- Holds the end turns of a transformer's 10 kV coil in place, and keeps them away from the core's yoke. One is needed at the top and one at the bottom of each coil.
- Datum: the limb's axis, with the coil's front as 0° and x to the right.
- Coil: 149.5 to 182 mm radius. At the back it stands out 8 mm more, in a flat 80 mm wide.
- A cooling duct runs through it from 163.7 to 167.8 mm radius, except across the front 130 mm. Oil must pass from end to end.
- Height between the boards that press the coil: 526 mm. The wire layers need up to 495 mm of it.
- Seven leads, up to 6.2 mm thick, leave at the top front: six at 165.7 mm radius, from x = -56 to 14 mm in steps of 14, and one at 153.5 mm radius, x = 42 mm.
- Hot oil, 75 kV impulse.
- 2,400 a year.

The end turns need something solid beside them, or the pressing force and short circuits would push them out of their layers. Board strip is wound in at the ends of each layer, so the ring grows with the coil and fits it without a mould.

It is 12 mm high. Two rings leave 526 - 24 = 502 mm for wire that needs up to 495 mm, and packing fills the rest. At 16 mm each, the thickest wire would no longer fit.

The section repeats the coil's, with the flat at the back and the 4.1 mm duct left open, so oil flows straight through.

Seven 10 mm holes pass the leads with 1.9 mm all round. The six in a row keep 4 mm of board between them. The seventh belongs to the innermost layer and breaks 1 mm into the bore. The lower ring has the same holes and doesn't use them, so one piece serves both ends.

The model, in CadQuery:

```python
"""HV end ring. Board strip, wound in at the ends of each layer: it holds the end turns, and keeps them from the yoke and from the edge of the barrier between the HV and LV coils.

The origin is on the limb's axis, at the ring's underside. The coil's front, 0° in the brief, faces -y."""

import math
import cadquery as cq

LV_IN = 112
HV_IN, HV_DUCT, HV_OUT, HV_MARGIN = 149.5, 163.7, 182, 12
COIL_BULGE = 8  # over the LV lead bars the coil stands out by so much
DUCT = 4
DUCT_PLAY = 0.1
HV_LEAD_ROOM = 130
BAR_W = 80
TAP_PITCH = 14
ROOT_X = -21
LINE_X = 42
LEAD_OUT_HOLE = 10
TAPS = 5
TAP_ROOTS = [(x, -math.sqrt((HV_DUCT + DUCT / 2) ** 2 - x ** 2)) for x in (ROOT_X + TAP_PITCH * (k - TAPS / 2) for k in range(TAPS + 1))]
LINE_ROOT = LINE_X, -math.sqrt((HV_IN + DUCT) ** 2 - LINE_X ** 2)
LEAD_OUTS = [*TAP_ROOTS, LINE_ROOT]


def polar(r, angle):
    return r * math.cos(math.radians(angle)), r * math.sin(math.radians(angle))


def flank_angle(bulge):
    """Where a turn leaves its circle, to run straight to the lead bars' edge."""
    return math.degrees(math.atan2(LV_IN, BAR_W / 2) - math.acos((LV_IN - bulge) / math.hypot(LV_IN, BAR_W / 2)))


def coil_outline(r, bulge=COIL_BULGE):
    """One turn: round, with a flat crown as wide as the lead bars toward +y."""
    angle, crown = flank_angle(bulge), r + bulge
    right, left = polar(r, angle), polar(r, 180 - angle)

    # the crown's corners are rounded about the lead bars' edges
    x, y = polar(crown - LV_IN, angle)
    mid_x, mid_y = polar(crown - LV_IN, (angle + 90) / 2)
    edge = BAR_W / 2
    return (
        cq.Workplane("XY")
        .moveTo(*right)
        .lineTo(edge + x, LV_IN + y)
        .threePointArc((edge + mid_x, LV_IN + mid_y), (edge, crown))
        .lineTo(-edge, crown)
        .threePointArc((-edge - mid_x, LV_IN + mid_y), (-edge - x, LV_IN + y))
        .lineTo(*left)
        .threePointArc((0, -r), right)
        .close()
    )


def coil_shell(inside, outside, height):
    return coil_outline(outside).extrude(height).cut(coil_outline(inside).extrude(height))


def oil_duct(r, lead_room, side, height):
    """A winding's duct, which stops short of the leads on that side in y."""
    leads = cq.Workplane("XY").center(0, side * r).rect(lead_room, r).extrude(height)
    return coil_shell(r, r + DUCT + DUCT_PLAY, height).cut(leads)


def hv_layers(height):
    """The duct parts the two halves. Each has three taps in its layer at the duct, whose wrapped strips rise to the coil's top where the duct is left out."""
    return coil_shell(HV_IN, HV_OUT, height).cut(oil_duct(HV_DUCT, HV_LEAD_ROOM, -1, height))


lead_outs = cq.Workplane("XY").pushPoints(LEAD_OUTS).circle(LEAD_OUT_HOLE / 2).extrude(HV_MARGIN)

result = hv_layers(HV_MARGIN).cut(lead_outs)
```
